Where a prosthetic hand swings on its wrist, a rubber skin would sag into the step between the rounded wrist case and the narrow metal stirrup that carries the hand, so each side of the stirrup needs a filler that moves with it. The stirrup's flank lies 8.5 mm from the mid-plane, and its upright stands 19.5 to 24 mm ahead of the bending axis; the wrist case turns past by up to 55° each way, with a nose radius of 18.7 mm and sides that flare to 20.3 mm from the mid-plane 34 mm behind the axis, the skin rests at least 17 mm from the mid-plane, and the hand's root, 33 mm ahead of the axis, tilts up to 12° about a cross pivot 37.5 mm ahead and 11 mm below the centre line. On the palm side the 12 mm tail of a finger motor stands 1.7 mm out of that root toward the axis, centred 7.8 mm from the mid-plane and 20.2 mm above the centre line. Only the skin presses on the filler; 200 a year.

A filler with no load beyond a rubber skin can be light plastic. Its curved outside is printed in PA12 without tooling.

The inner face is flat and is bonded to the stirrup's flank, with 0.05 mm left for glue, so the thin upright needs no screw holes. The rear is hollowed to a radius of 19.8 mm about the bending axis. It therefore passes the case's nose at 1.1 mm, and at full bend the case's flaring side at about 0.7 mm. The sharp outer edge that this hollow would leave is trimmed by a slanted cut.

The outside stands about 16 mm from the mid-plane at the rear and falls to 13 mm at the front, which carries the line of the case on toward the palm. The piece is 32 mm high.

It ends 24 mm ahead of the axis, level with the front of the upright. With the hand tilted by 12°, its root comes back to about 27.1 mm at the cowl's upper edge, so 3.1 mm remain. The motor's tail, though, comes back to about 25.4 mm there, and so it sets the cowl's length: the palm-side cowl clears it by 1.4 mm. A cowl that ended at 25.5 mm would still clear the root by 1.6 mm, but would touch the motor.

The model, in CadQuery:

```python
"""Wrist cowl. One on each side of the stirrup; it swings round the wrist case's nose, and carries the case's line on into the palm.
x runs toward the fingers, with the bending axis at x = 87 (FLEX_X); y is measured from the mid-plane, and z upward from the centre line."""

import math
import cadquery as cq

FLEX_X = 87
COWL_R, COWL_TO, COWL_HALF = 19.8, 111, 16  # it ends short of the finger motor's tail, which comes back to 112.4 as the hand tilts
STIRRUP_HALF = 8.5


def steps(a, b, count):
    return [a + (b - a) * k / count for k in range(count + 1)]


def oval(a0, a1, b0, b1, n, count=24):
    """Points round a section, a0 to a1 thick and b0 to b1 high; n is 2 for an ellipse and 5 for nearly square."""
    points = []
    for k in range(count):
        angle = math.radians(-90 + 360 * k / count)
        c, s = math.cos(angle), math.sin(angle)
        r = (abs(c) ** n + abs(s) ** n) ** (-1 / n)
        points.append(((a0 + a1) / 2 + (a1 - a0) / 2 * r * c, (b0 + b1) / 2 + (b1 - b0) / 2 * r * s))
    return points


def row_at(rows, x):
    """The value at x, on a curve through the given rows that never overshoots them."""
    k = max(0, min(sum(r[0] <= x for r in rows) - 1, len(rows) - 2))

    def rate(i):
        return (rows[i + 1][1] - rows[i][1]) / (rows[i + 1][0] - rows[i][0])

    def slope(i):
        p, q = rate(max(i - 1, 0)), rate(min(i, len(rows) - 2))
        return 2 * p * q / (p + q) if p * q > 0 else 0

    h = rows[k + 1][0] - rows[k][0]
    t = (x - rows[k][0]) / h
    return ((1 + 2 * t) * (1 - t) ** 2 * rows[k][1] + t * (1 - t) ** 2 * h * slope(k)
            + t * t * (3 - 2 * t) * rows[k + 1][1] + t * t * (t - 1) * h * slope(k + 1))


def ring(rows, x):
    high = row_at(rows, x)
    section = oval(STIRRUP_HALF - high, STIRRUP_HALF + high, -COWL_HALF, COWL_HALF, 3.5)
    return [cq.Vector(x, y, z) for y, z in section]


def loop(points):
    edge = cq.Edge.makeSpline(points, periodic=True, parameters=list(range(len(points) + 1)))
    return cq.Wire.assembleEdges([edge])


rows = [(98, 8), (106, 7), (COWL_TO, 4.5)]
band = cq.Solid.makeLoft([loop(ring(rows, x)) for x in steps(rows[0][0], COWL_TO, 3)])

side = (
    cq.Workplane("XY")
    .polyline([
        (FLEX_X + 13.5, STIRRUP_HALF + 0.05),
        (COWL_TO + 1, STIRRUP_HALF + 0.05),
        (COWL_TO + 1, 30),
        (FLEX_X + 13.5 + 3, 30),
    ])
    .close()
    .extrude(20, both=True)
)
nose = cq.Workplane("XY").center(FLEX_X, 0).circle(COWL_R).extrude(20, both=True)

result = cq.Workplane(obj=band).intersect(side).cut(nose)
```
